A process conduit 48 mm across runs along the outside of a welding robot's link arm and must slide lengthwise as the wrist moves. We need a guide that holds its axis 90 mm above a flat machined pad, parallel to the pad. The pad offers two M6 screw positions 60 mm apart, on a line square to the conduit and centred under it. The conduit may drag or lean on the guide with about 100 N in any direction, among spatter and fume; we use 200 guides a year.

The conduit has to slide, so the guide is a plain eye and not a clamp. A 56 mm hole leaves 4 mm all round, enough for the conduit to tilt a little as it moves. The laser leaves both rims of the hole as square edges, and a conduit that drags over such edges with 100 N can wear through. Both rims are therefore rounded to 1.5 mm and smoothed, which leaves 1 mm of straight bore between them.

Laser-cut S355 sheet with one bend makes foot and upright in one piece, with no weld and no tooling to pay for at 200 a year. Drag at the top of the hole is the worst load: 100 N acting 110 mm above the bend gives 11 N m. Across a section 92 mm wide and 4 mm thick that is 45 MPa, and the eye moves less than 1 mm. In 2 mm sheet it would move eight times as far.

The 92 mm width also takes both 6.6 mm screw holes. They lie 16 mm behind the upright, so a key reaches the heads. Round the hole the upright widens to a 136 mm disc, which leaves a 40 mm rim. The inside bend radius is 4 mm, equal to the sheet.

The part in build123d (millimetres):

```python
"""Link guide."""

from functools import cache
from types import SimpleNamespace as Sizes
from build123d import *

CLEAR = {3: 3.4, 4: 4.5, 5: 5.5, 6: 6.6, 8: 9, 10: 11, 12: 13.5, 16: 17.5, 20: 22}
GUIDE_SCREWS = 30
GUIDE_T, GUIDE_BEND, GUIDE_FOOT, GUIDE_W, GUIDE_HOLE, GUIDE_SCREW_AT = 4, 4, 30, 92, 56, -16
GUIDE_RIM = 1.5  # smooth radius on both rims of the hole, which the conduit drags over
LINK_GUIDE = Sizes(out=90, d=136)
SKETCH_PLANE = {"X": Plane.YZ, "Y": Plane.XZ, "Z": Plane.XY}


def point(axis, level, u=0, v=0):
    return Vector(*{"X": (level, u, v), "Y": (u, level, v), "Z": (u, v, level)}[axis])


def block(x0, x1, y0, y1, z0, z1):
    return Solid.make_box(x1 - x0, y1 - y0, z1 - z0, Plane((x0, y0, z0)))


def prism(axis, sketch, start, end):
    """A sketch, drawn square to an axis, from one level to another."""
    faces = [f.moved(Pos(point(axis, start)) * SKETCH_PLANE[axis].location) for f in sketch.faces()]
    return Compound([Solid.extrude(f, point(axis, end - start)) for f in faces])


def guide_outline(size, foot):
    """A guide's upright: a disc on a straight web, from the level foot."""
    with BuildSketch() as s:
        with Locations((0, size.out)):
            Circle(size.d / 2)
        Polygon((-GUIDE_W / 2, foot), (GUIDE_W / 2, foot), (GUIDE_W / 2, size.out), (-GUIDE_W / 2, size.out), align=None)
        with Locations((0, foot + 8)):
            Rectangle(400, 400, align=(Align.CENTER, Align.MAX), mode=Mode.SUBTRACT)
        with Locations((0, foot)):
            Rectangle(GUIDE_W, 9, align=(Align.CENTER, Align.MIN))
        with Locations((0, size.out)):
            Circle(GUIDE_HOLE / 2, mode=Mode.SUBTRACT)
    return s.sketch


def bend(axis, centre, r, t, quarter, start, end):
    """A right-angle bend in sheet about a line along the axis; quarter: the signs of the side that it lies on."""
    with BuildSketch() as s:
        with Locations(centre):
            Circle(r + t)
            Circle(r, mode=Mode.SUBTRACT)
            Rectangle(r + t, r + t, align=tuple(Align.MIN if q > 0 else Align.MAX for q in quarter), mode=Mode.INTERSECT)
    return prism(axis, s.sketch, start, end)


def guide(size):
    with BuildPart() as p:
        add(block(-GUIDE_FOOT, -GUIDE_BEND, -GUIDE_W / 2, GUIDE_W / 2, 0, GUIDE_T))
        add(bend("Y", (-GUIDE_BEND, GUIDE_BEND + GUIDE_T), GUIDE_BEND, GUIDE_T, (1, -1), -GUIDE_W / 2, GUIDE_W / 2))
        add(prism("X", guide_outline(size, GUIDE_BEND + GUIDE_T), 0, GUIDE_T))
        with Locations(*[(GUIDE_SCREW_AT, side * GUIDE_SCREWS) for side in (-1, 1)]):
            Hole(CLEAR[6] / 2)
        fillet([e for e in p.edges().filter_by(GeomType.CIRCLE) if abs(e.radius - GUIDE_HOLE / 2) < 0.01], GUIDE_RIM)
    return p.part


@cache
def make_link_guide():
    return guide(LINK_GUIDE)


result = make_link_guide()
```
